This bar is the top of a pressing head. It hangs on two guide rods, is driven by one air cylinder, and carries the pad row below on pillars.

From the middle of its top face, x along the row and y back:
- guide rods, 10 mm, stand on top at x ±260, with M5 tapped ends; they must stand true to place
- eight pillars, 8 mm, with M4 tapped ends, hang beneath at x ±136 and ±272, y ±14
- the cylinder's link passes through at x 30; it is 8 mm thick, and its two thrust faces, 12 mm across, are 10.4 mm apart. It needs 0.5 mm of freedom all round and a little end play

The link lifts with 83 N at most and pushes down with 100 N in a fault. Weight counts, as the cylinder lifts it. Clean workshop, two rigs a year.

The thrust faces, 10.4 mm apart, settle the thickness: 10 mm leaves 0.4 mm of end play. The pillars settle the rest, and a flat bar of 560 x 40 mm holds all eight. It is aluminium 6061-T6 for its weight, sawn, drilled and anodised.

The link's hole is 9 mm. Between the inner pillars, 272 mm apart, 100 N at x 30 gives 100 x 166 x 106 / 272 = 6,470 N mm. Across the hole 31 mm of width is left: 6,470 / (31 x 10² / 6) = 13 MPa.

Each guide rod stands in a seat 10.1 mm wide and 2 mm deep, which places it to 0.05 mm; a screw in a clearance hole alone would not. The hole beneath is 5.5 mm, for an M5 screw from below. The pillars' screws come down through plain 4.5 mm holes, which allow for small errors of pitch between this bar and the lower one.

The model, in build123d:

```python
"""Upper bar. The origin is the middle of its underside, 10 mm below the brief's."""

from build123d import *

SIDES = (-1, 1)
STANDING = (Align.CENTER, Align.CENTER, Align.MIN)
CLEAR = {3: 3.4, 4: 4.5, 5: 5.5, 10: 10.5}
LIFT_X = 30
ROD_X = 260
UPPER_BAR = (560, 40, 10)
ROD_SEAT = 2
ROD_SEAT_D = 10.1
DRIVE_HOLE = 9
PILLAR_PITCH = 136
PILLAR_Y = 14
PILLAR_HOLES = [(n * PILLAR_PITCH, k * PILLAR_Y) for n in (-2, -1, 1, 2) for k in SIDES]

with BuildPart() as bar:
    Box(*UPPER_BAR, align=STANDING)
    with Locations(*PILLAR_HOLES):
        Hole(CLEAR[4] / 2)
    with Locations((0, 0, UPPER_BAR[2])), GridLocations(2 * ROD_X, 0, 2, 1):
        CounterBoreHole(CLEAR[5] / 2, ROD_SEAT_D / 2, ROD_SEAT)
    with Locations((LIFT_X, 0)):
        Hole(DRIVE_HOLE / 2)

result = bar.part
```
